This is the rigid half of a forearm prosthesis socket, joining the stump to a powered hand. Distances run from the end face toward the elbow; angles from the back of the hand toward the thumb.
- Stump: ends at 136 mm, 53 mm across, widening to 68 mm at the elbow; 4 mm lining, at its end too.
- Wrist clamp: 42 mm flange seated at 3 mm, with a flat 19 mm off axis at 270°; its screw is reached from that side, at 14 mm, 16 mm palmward. A 31 mm tube enters; its 3 mm stop pin, radius 18, turns 45° each way from 15°.
- Battery case: 90 × 43 mm, centred at 81 mm, 228°.
- Flap: M4 pivots at 26 mm, on an axis at 106°; opens 31°.
- Sensors: 37 × 17 × 5.1 mm, at 168 mm, 206° and 249°.
- Strap rivets, 3 mm: at 132 mm, 136°, and 143.5 mm, 270°.
- Lead jack: at 92 mm, 306°.
- Loads: 100 N across the hand, 99 mm beyond the end face; 100 N from the stump.
- Sweat; 50 a year, each to its wearer.

Every shell differs, so a mould is out, and laminate needs a cast and hand work each time. Powder-printed PA12 takes the wearer's shape directly, with the pin's track, washer seats and cable ways already in it.

The neck carries the hand's whole moment and is open on the flap's side. It is 4.5 to 6 mm thick wherever the flap's swing leaves room. I estimate 31 to 34 MPa at its worst edges under the 100 N push, against 45 for the nylon; this is to be tested.

Behind the neck the bore is a true cone, from 23.8 to 38.6 mm radius over 200 mm of arm, so the lining can be cut flat. The wall is mostly 3 to 5 mm there.

A collar surrounds the battery case for bonding. Beside it a cross wall takes the stump's push, 5 mm thick below the case's flange. The end wall has a seat with a matching flat, which clocks the clamp, and a 3 mm deep track whose ends stop the wrist.

The model, in CadQuery:

```python
"""Main shell. Y = 0 is the end face, and the elbow lies toward -Y; +X is the back of the hand, +Z the thumb's side."""

import math
import cadquery as cq

WRIST_RANGE = 45
TUBE_D = 31
GROOVE_Y = -14
STOP_PIN_D = 3
STOP_PIN_R = 18
STOP_PIN_ANGLE = 15
END_WALL = 3
INSERT_D = 42
INSERT_FLANGE = 3
INSERT_FLAT, INSERT_PLAY, KEY_HOLE = 19, 0.15, 7.5  # a flat on the flange clocks the insert within 1 degree; the screw's hole in the shell allows 2.5
PINCH_R = 16
PINCH_SEAT = 9.5
SOCKET_ROWS = [(0, 0.7, 25.8), (-31, -0.9, 27.4), (-62, -2.7, 28.2), (-93, -4.8, 30.4), (-124, -7.3, 32.9), (-155, -9, 35.7),
               (-186, -10.1, 38.7), (-217, -10.4, 40.3), (-248, -10.4, 41.3), (-279, -10.4, 42.2)]
SHELL_NOSE = 8
SHELL_BLANK = 7
PADDING = 4
MAIN_BORE, MAIN_BORE_Y = ((-47, -2.4, 23.8), (-247, -13, 38.6)), -47
NECK_ROWS = [(-6, 24.1, 22.6, 21, 22.6), (-12, 24.7, 22.6, 21, 22.6), (-19, 29, 22.6, 21, 22.6), (-33, 29, 22.6, 21.4, 24.8), (MAIN_BORE_Y, 29, 25, 24.2, 25.4)]
MAIN_TRIM = [(-11, 20), (-12, 45), (-14, 66), (-18, 77), (-27, 80), (-37, 85), (-44, 95), (-49, 108), (-58, 114), (-76, 115), (-95, 115), (-120, 115),
             (-147, 115), (-169, 114), (-184, 110), (-194, 104), (-203, 96), (-213, 88), (-223, 87), (-231, 95), (-234, 109), (-230, 128),
             (-223, 149), (-215, 174), (-211, 205), (-216, 235), (-228, 262), (-238, 288), (-239, 315), (-231, 336), (-219, 348), (-206, 344),
             (-190, 331), (-170, 324), (-140, 322), (-105, 323), (-70, 325), (-47, 326), (-39, 323), (-33, 314), (-25, 312), (-17.5, 317), (-13, 334), (-12, 355)]
PIVOT_Y = -26
PIVOT_ANGLE = 106
PIVOT_R = 27.2
TAB_R = 22.8
PIVOT_HOLE = 4.4
PIVOT_BOSS = 12
WASHER_D = 9
WASHER_RIM = 0.4
WAVE_GAP = 0.6
TONGUE_SWING = 10  # the radius about each pivot that the neck leaves free for the flap's tongue, and half the width of its way in
WING_HOLE, WING_HOLE_AT = 6, (-218, 109)
TAB_T = 1.2
STRAP_T = 1.5
TAB_AT = (-132, 136)
TAB_SWIVEL = 4
TAB_SEAT = 0.3
TAB_GAP = 0.04
STRAP_Y = -143.5
STRAP_SEAT = 0.7
STRAP_SWIVEL = 8
STRAP_SLOPE = 6
RIVET_HEAD = 8.5
RIVET_D = 3
RIVET_GRIP = 4.5
RIVET_SQUEEZE = 0.25
CASE_AT, CASE_PROUD = (-81, 228), 0.8
CASE_L = 90
CASE_W = 43
CASE_R = 3
CROWN = 9.5
CASE_FLANGE, CASE_WALL, CASE_DEPTH, CASE_PLAY, COLLAR_DEPTH = 1.5, 1.6, 14.5, 0.2, 8  # below the ledge
SWELLING = [(0, 9.2), (12, 7.1), (22.4, 1.1), (25, -4), (24, -11), (14, -18), (0, -20)]  # half of its section
SWELLING_ROWS = [(-63, 0.86), (-54, 0.96), (-45, 1), (-27, 1), (-9, 1), (9, 1), (27, 1), (45, 1), (52, 0.94), (59, 0.8)]  # x, and its size there
LID_L = 80
LID_RIM = 1.3
LID_LEDGE = 1.6
STUMP_WALL, STUMP_WALL_GAP, CABLE_SLOT, PLUG_WAY = 2, 1.2, 2.4, (7, 9, -21)  # the way for a sensor's plug: width, height, z of its middle
STUMP_BACKING = 3  # under the case's flange the wall is so much thicker, as the stump pushes on it
SENSOR_Y, SENSOR_ANGLES, MAIN_SINK = -168, (206, 249), 1.1  # sunk in the bore, so that they lie level with the padding
SENSOR = (37, 17, 5.1)
SENSOR_LEAD_Z = 1.15
CABLE_SINK = 0.8  # each sensor's cable lies at the bottom of an open slit in the padding, and lifts out with its sensor
JACK = (9, 9.6, 4.2)
JACK_FOOT = (3, 0.7)
JACK_SLOT, THUMB_JACK_AT = (8.4, 5, 0.5), (-92, 306)  # the slot passes the lead's inner plug, and the jack's foot closes it
ARM = cq.Location(cq.Plane((0, 0, 0), (1, 0, 0), (0, 1, 0)))  # Z along the arm
INSERT = cq.Location(cq.Plane((0, -END_WALL, 0), (-1, 0, 0), (0, -1, 0)))


def block(x0, x1, y0, y1, z0, z1):
    return cq.Solid.makeBox(x1 - x0, y1 - y0, z1 - z0, cq.Vector(x0, y0, z0))


def rounded_block(length, width, radius, z0, z1, x=0):
    """Its upright edges are rounded."""
    return (
        cq.Workplane("XY", origin=(x, 0, z0))
        .box(length, width, z1 - z0, centered=(True, True, False))
        .edges("|Z")
        .fillet(radius)
        .val()
    )


def rod(d, z0, z1, x=0, y=0):
    return cq.Solid.makeCylinder(d / 2, z1 - z0, cq.Vector(x, y, z0))


def turn(axis, angle):
    return cq.Location((0, 0, 0), axis, angle)


def radial(angle):
    """The way out from the arm's axis."""
    return cq.Vector(math.cos(math.radians(angle)), 0, math.sin(math.radians(angle)))


def socket_row(y):
    """The socket's middle and radius at y."""
    a, b = next((a, b) for a, b in zip(SOCKET_ROWS, SOCKET_ROWS[1:]) if y >= b[0])
    t = (y - a[0]) / (b[0] - a[0])
    return cq.Vector(a[1] + t * (b[1] - a[1]), y, 0), a[2] + t * (b[2] - a[2])


def socket_point(y, angle, out=0):
    middle, radius = socket_row(y)
    return middle + radial(angle) * (radius + out)


def socket_face(y, angle, out=0):
    """Tangent to the socket: X toward the hand, Z outward."""
    along = (socket_point(y + 8, angle) - socket_point(y - 8, angle)).normalized()
    return cq.Location(cq.Plane(socket_point(y, angle, out), along, radial(angle) - along * radial(angle).dot(along)))


def forearm(inset):
    sections = []
    for y, x, radius in SOCKET_ROWS:
        edge = cq.Edge.makeEllipse(radius - inset, radius - inset, cq.Vector(x, y, 0), cq.Vector(0, 1, 0), radial(PIVOT_ANGLE - 90))
        sections.append(cq.Wire.assembleEdges([edge]))
    return cq.Solid.makeLoft(sections)


def cone_of(bore):
    """The bore's apex, with Z along its axis toward the elbow, and its taper in radians."""
    (y0, x0, r0), (y1, x1, r1) = bore
    run = cq.Vector(x1 - x0, y1 - y0, 0)
    apex = cq.Vector(x0, y0, 0) - run * (r0 / (r1 - r0))
    return cq.Plane(apex, cq.Vector(0, 0, 1).cross(run), run), math.atan2(r1 - r0, run.Length)


def bore_face(bore, y, angle, inward=0):
    """Tangent to the bore, square under that place of the outside: X toward the hand, Z toward the skin."""
    apex, taper = cone_of(bore)
    at = apex.toLocalCoords(socket_point(y, angle))
    line = cq.Plane(cq.Location(apex) * turn((0, 0, 1), math.degrees(math.atan2(at.y, at.x))) * turn((0, 1, 0), math.degrees(taper)))
    origin = line.toWorldCoords((-inward, 0, at.z * math.cos(taper) + math.hypot(at.x, at.y) * math.sin(taper)))
    return cq.Location(cq.Plane(origin, -line.zDir, -line.xDir))


def bore_room(bore, inset=0):
    """Its seam lies on the side where the shell is open."""
    apex, taper = cone_of(bore)
    start, end = (apex.toLocalCoords(socket_row(y)[0]).z for y in (-35, -260))
    radii = [z * math.tan(taper) - inset / math.cos(taper) for z in (start, end)]
    cone = cq.Solid.makeCone(*radii, end - start, cq.Vector(0, 0, start), cq.Vector(0, 0, 1))
    return cone.moved(cq.Location(apex) * turn((0, 0, 1), PIVOT_ANGLE - 70))


def length_of(room, y0, y1):
    return room.intersect(rod(140, y0, y1).moved(ARM))


def trimmed(wall, trim, keep):
    """The wall, cut square to its face along a trim line; the side that holds the point keep stays."""
    runs = [0.0]
    for a, b in zip(trim, trim[1:] + trim[:1]):
        runs.append(runs[-1] + (socket_point(*b) - socket_point(*a)).Length)
    knots = runs[::4]
    rails = []
    for out in (-13, 4):
        points = [socket_point(y, angle, out) for y, angle in trim]
        rail = cq.Edge.makeSpline(points, periodic=True, parameters=runs)
        rails.append([rail.trim(a, b) for a, b in zip(knots, knots[1:])])
    knife = cq.Shell.makeShell([cq.Face.makeRuledSurface(*pair) for pair in zip(*rails)])
    return next(part for part in wall.split(knife).Solids() if part.isInside(keep))


def sensor_pocket():
    return rounded_block(SENSOR[0] + 0.4, SENSOR[1] + 0.4, 2.2, 0, SENSOR[2])


def jack_slot(depth):
    return rounded_block(*JACK_SLOT, -depth, 1, x=-JACK_FOOT[0] / 2)


def neck_room():
    sections = []
    for y, toward, lower, away, upper in NECK_ROWS:
        across = socket_row(y)[0], cq.Vector(0, 1, 0), radial(PIVOT_ANGLE - 90)
        quarters = (toward, lower), (away, lower), (away, upper), (toward, upper)
        sections.append(cq.Wire.assembleEdges([cq.Edge.makeEllipse(*reach, *across, 90.0 * k, 90.0 * k + 90) for k, reach in enumerate(quarters)]))
    return cq.Solid.makeLoft(sections, True)


def swelling():
    """It carries the socket's face up to the crown of the case, and fades out at both ends."""
    outline, foot = SWELLING[::-1] + [(-y, z) for y, z in SWELLING[1:-1]], SWELLING[-1][1]
    sections = []
    for x, size in SWELLING_ROWS:
        points = [cq.Vector(x, y * size, foot + (z - foot) * size) for y, z in outline]
        sections.append(cq.Wire.assembleEdges([cq.Edge.makeSpline(points, periodic=True)]))
    return cq.Solid.makeLoft(sections)


def case_blank(play=0):
    """A flange that lies on a shoulder of the socket, and the tub under it."""
    tub_l = CASE_L / 2 + OPENING[0] + CASE_WALL
    flange = rounded_block(CASE_L + 2 * play, CASE_W + 2 * play, CASE_R + play, -CASE_FLANGE, CROWN + 3)
    tub = rounded_block(tub_l + 2 * play, 2 * (OPENING[1] + CASE_WALL + play), CASE_R + play, -CASE_DEPTH - CASE_WALL - play, 0, x=(CASE_L - tub_l) / 2)
    return flange.fuse(tub).clean()


def stump_wall():
    """It is fast to the shell beside the case; elsewhere the paddings pass round it."""
    slab = block(STUMP_X, BACKING_X, -40, 40, -60, CROWN).moved(CASE)
    web = block(STUMP_X, BACKING_X, -40, 40, -CASE_DEPTH, CROWN).moved(CASE)
    return [slab.intersect(bore_room(MAIN_BORE, PADDING + STUMP_WALL_GAP)), web.intersect(bore_room(MAIN_BORE, -1))]


def in_case(place):
    """The place's origin in the case's coordinates."""
    return cq.Vector(*(CASE.inverse * place).toTuple()[0])


def cable_entry(seat):
    """Where a flexor sensor's cable meets the middle of the stump's wall, in the case's coordinates."""
    start, ahead = (in_case(seat * cq.Location((x, 0, SENSOR_LEAD_Z))) for x in (0, 1))
    return start + (ahead - start) * ((STUMP_X + STUMP_WALL / 2 - start.x) / (ahead.x - start.x))


def cable_way(seat):
    """A groove from the sensor to the stump's wall, another down that wall, and a window that passes the plug."""
    entry, (wide, high, z) = cable_entry(seat), PLUG_WAY
    reach = (entry - in_case(seat)).Length
    return [block(0, reach, -CABLE_SLOT / 2, CABLE_SLOT / 2, MAIN_SINK - CABLE_SINK, 3).moved(seat),
            block(STUMP_X - 1, STUMP_X + STUMP_WALL + 1, entry.y - CABLE_SLOT / 2, entry.y + CABLE_SLOT / 2, z, entry.z).moved(CASE),
            block(STUMP_X - 1, BACKING_X + 1, entry.y - wide / 2, entry.y + wide / 2, z - high / 2, z + high / 2).moved(CASE)]


def jack_seat():
    return block(-JACK[0] / 2 - JACK_FOOT[0], JACK[0] / 2, -JACK[1] / 2, JACK[1] / 2, -2, 0)


PIVOTS = [cq.Location(cq.Plane(socket_row(PIVOT_Y)[0], (0, 1, 0), radial(PIVOT_ANGLE + half))) for half in (0, 180)]
TAB = socket_face(*TAB_AT, TAB_SEAT) * turn((0, 0, 1), TAB_SWIVEL - 90)  # X round the socket toward the flap
STRAP = (cq.Location(socket_point(STRAP_Y, 270, STRAP_SEAT)) * turn((0, 0, 1), -90 - STRAP_SWIVEL)
         * turn((1, 0, 0), 180) * turn((0, 1, 0), -STRAP_SLOPE))
CASE = socket_face(*CASE_AT, CASE_PROUD) * cq.Location((0, 0, -CROWN))
OPENING = LID_L / 2 - LID_LEDGE, CASE_W / 2 - LID_RIM - LID_LEDGE  # of the case: half length, half width
STUMP_X = -CASE_L / 2 - CASE_PLAY - STUMP_WALL
BACKING_X = STUMP_X + STUMP_WALL + STUMP_BACKING
THUMB_JACK = socket_face(*THUMB_JACK_AT, 0.3) * turn((0, 0, 1), 180)
RIVETED = [(TAB, 2 * TAB_T + TAB_GAP - RIVET_SQUEEZE), (STRAP, STRAP_T - RIVET_SQUEEZE)]  # seat, and the webbing under the cap
RIVETS = [seat * cq.Location((0, 0, thick)) for seat, thick in RIVETED]
SENSORS = [bore_face(MAIN_BORE, SENSOR_Y, angle, -MAIN_SINK) for angle in SENSOR_ANGLES]


def make_main_shell():
    end_wall = -END_WALL - INSERT_FLANGE
    shell = (
        cq.Workplane(obj=forearm(0))
        .edges(">Y")
        .fillet(SHELL_NOSE)
        .cut(length_of(forearm(SHELL_BLANK), -300, end_wall))
    )
    shell = cq.Workplane(obj=trimmed(shell.solids().val(), MAIN_TRIM, socket_point(-100, 180, -1)))
    shell = shell.union(swelling().moved(CASE)).union(jack_seat().moved(THUMB_JACK))
    for seat, _ in RIVETED:
        shell = shell.union(rod(12, -2, 0).moved(seat))
    shell = shell.cut(neck_room()).cut(length_of(bore_room(MAIN_BORE), -300, MAIN_BORE_Y))

    # The case's window has a collar, which is bonded to it; the stump's wall closes the collar's end.
    collar = (
        cq.Workplane(cq.Plane(CASE))
        .center(-CASE_R, 0)
        .rect(CASE_L - 2 * CASE_R + 1, CASE_W + 1)
        .extrude(-COLLAR_DEPTH)
    )
    shell = shell.union(collar).union(cq.Workplane().newObject(stump_wall()))
    shell = shell.cut(case_blank(CASE_PLAY).moved(CASE))
    shell = shell.cut(block(BACKING_X, 0, -OPENING[1], OPENING[1], -CASE_DEPTH, 0).moved(CASE))

    # End wall: the insert's way and its seat with a flat, way for the wrist tube, track of its stop pin, and a hole for the pinch screw
    seat_d = INSERT_D + 2 * INSERT_PLAY
    insert_way = rod(seat_d, 0, -CASE_AT[0]).cut(block(-seat_d, seat_d, INSERT_FLAT + INSERT_PLAY, seat_d, 0, INSERT_FLANGE))
    shell = shell.cut(insert_way.moved(INSERT)).cut(rod(TUBE_D + 0.6, -10, 1).moved(ARM))
    track = cq.Solid.makeCylinder(STOP_PIN_R + 0.6, END_WALL + 2, cq.Vector(0, 0, -END_WALL - 1), cq.Vector(0, 0, 1), 2 * WRIST_RANGE)
    shell = shell.cut(track.moved(ARM * turn((0, 0, 1), -STOP_PIN_ANGLE - WRIST_RANGE)))
    for end in (-WRIST_RANGE, WRIST_RANGE):
        track_end = block(0, STOP_PIN_R + 0.6, -STOP_PIN_D / 2, STOP_PIN_D / 2, -END_WALL - 1, 1)
        shell = shell.cut(track_end.moved(ARM * turn((0, 0, 1), end - STOP_PIN_ANGLE)))
    shell = shell.cut(rod(KEY_HOLE, -30, -PINCH_SEAT, -PINCH_R, GROOVE_Y))

    # Pivot bosses with the seats of their washers
    for pivot in PIVOTS:
        shell = shell.union(rod(PIVOT_BOSS, TAB_R - WASHER_RIM, PIVOT_R - 1.2).moved(pivot))
        for hole in (rod(PIVOT_HOLE, 15, 35), rod(WASHER_D + 0.2, 15, TAB_R), rod(WASHER_D + 0.5, PIVOT_R - WAVE_GAP, 35)):
            shell = shell.cut(hole.moved(pivot))
    tongue_way = (
        cq.Workplane(cq.Plane(PIVOTS[1]))
        .center(0, TONGUE_SWING)
        .slot2D(4 * TONGUE_SWING, 2 * TONGUE_SWING, 90)
        .extrude(TAB_R - WASHER_RIM, both=True)
    )
    shell = shell.cut(tongue_way)

    # Rivet heads, sensors and cables lie sunk in the wall
    for rivet in RIVETS:
        shell = shell.cut(rod(RIVET_D + 0.3, -9, 1).moved(rivet))
        shell = shell.cut(rod(RIVET_HEAD + 0.7, -9, -RIVET_GRIP).moved(rivet))
    for seat in SENSORS:
        shell = shell.cut(sensor_pocket().moved(seat))
    for seat in SENSORS:
        shell = shell.cut(cq.Workplane().newObject(cable_way(seat)))
    return shell.cut(jack_slot(5).moved(THUMB_JACK)).cut(rod(WING_HOLE, -8, 4).moved(socket_face(*WING_HOLE_AT)))


result = make_main_shell()
```
